Struck by a swinging disc, this part of an outdoor wind chime sounds A2, 108 Hz, when finished. It hangs upright with its centreline 97 mm from the chime's axis, on a 1.6 mm cord that crosses it through two snap-in nylon liners (4.7 mm shank, 5.6 mm barb, 7 mm head, for a wall of up to 1.8 mm) and rises on both sides to a plate 25 mm above its top; the cord is cut to suit, so the height of the crossing is free. Two discs of 67.5 mm radius on the axis, centred 611 and 1,080 mm below its top, should rest 15 to 20 mm from it; it may weigh 0.6 kg, must survive a pull of 30 N on the cord, and is needed 400 times a year.

The disc gap allows a width of 19 to 29 mm. Stock 25.4 mm square tube leaves 16.8 mm and offers the discs and the liner heads a flat face. In 6063 aluminium with a 1.6 mm wall, a coated metre rings at about 173 Hz, so 108 Hz needs 1,000 × √(173/108) = 1,266 mm. That weighs about 0.54 kg; steel would need nearly the same length and weigh almost three times as much.

The cord holes are 212 mm down, 16.7% of the length. This lies between the upper nodes of the first two modes, at 22.4 and 13.2%, so neither is damped much.

The tube is sawn over length, trimmed to pitch, cross-drilled and powder coated. The holes are drilled at 4.9 mm, and 0.08 mm of coat closes them to about 4.74 mm for the 4.7 mm shank. At 30 N each wall bears about 2 MPa. Both ends stay open to drain.

CAD program (CadQuery, mm):

```python
"""Tube A. Hangs from z = 0, with its cord holes along y."""

from math import sqrt
import cadquery as cq

TUBE = 25.4  # stock 1 in square tube
WALL, TUBE_CORNER_R = 1.6, 0.5
TOP_NOTE_HZ = 108  # the tubes sound A2, G2, F2, E2, E flat 2 and D2, tuned to A4 = 432 Hz
METRE_HZ = 173  # fundamental of one metre of the coated tube, hanging free
TUBES = {"A": (0, 212), "B": (2, 227), "C": (4, 242), "D": (5, 258), "E": (6, 270), "F": (7, 282)}
TUBE_HOLE, TUBE_SINK = 4.9, 5.4  # the coat closes the hole to 3/16 in
NOTE_HZ = {name: TOP_NOTE_HZ / 2 ** (semitones / 12) for name, (semitones, _) in TUBES.items()}
LENGTHS = {name: round(1000 * sqrt(METRE_HZ / hz)) for name, hz in NOTE_HZ.items()}
name = "A"

length, hole_down = LENGTHS[name], TUBES[name][1]
tube = (
    cq.Workplane("XY")
    .rect(TUBE, TUBE)
    .extrude(-length)
    .edges("|Z")
    .fillet(TUBE_CORNER_R)
    .faces(">Z")
    .workplane()
    .rect(TUBE - 2 * WALL, TUBE - 2 * WALL)
    .cutThruAll()
)
for plane, side in (("XZ", -1), ("ZX", 1)):
    tube = (
        tube.copyWorkplane(cq.Workplane(plane, origin=(0, side * TUBE / 2, -hole_down)))
        .pushPoints([(0, 0)])
        .cskHole(TUBE_HOLE, TUBE_SINK, 90)
    )

result = tube
```
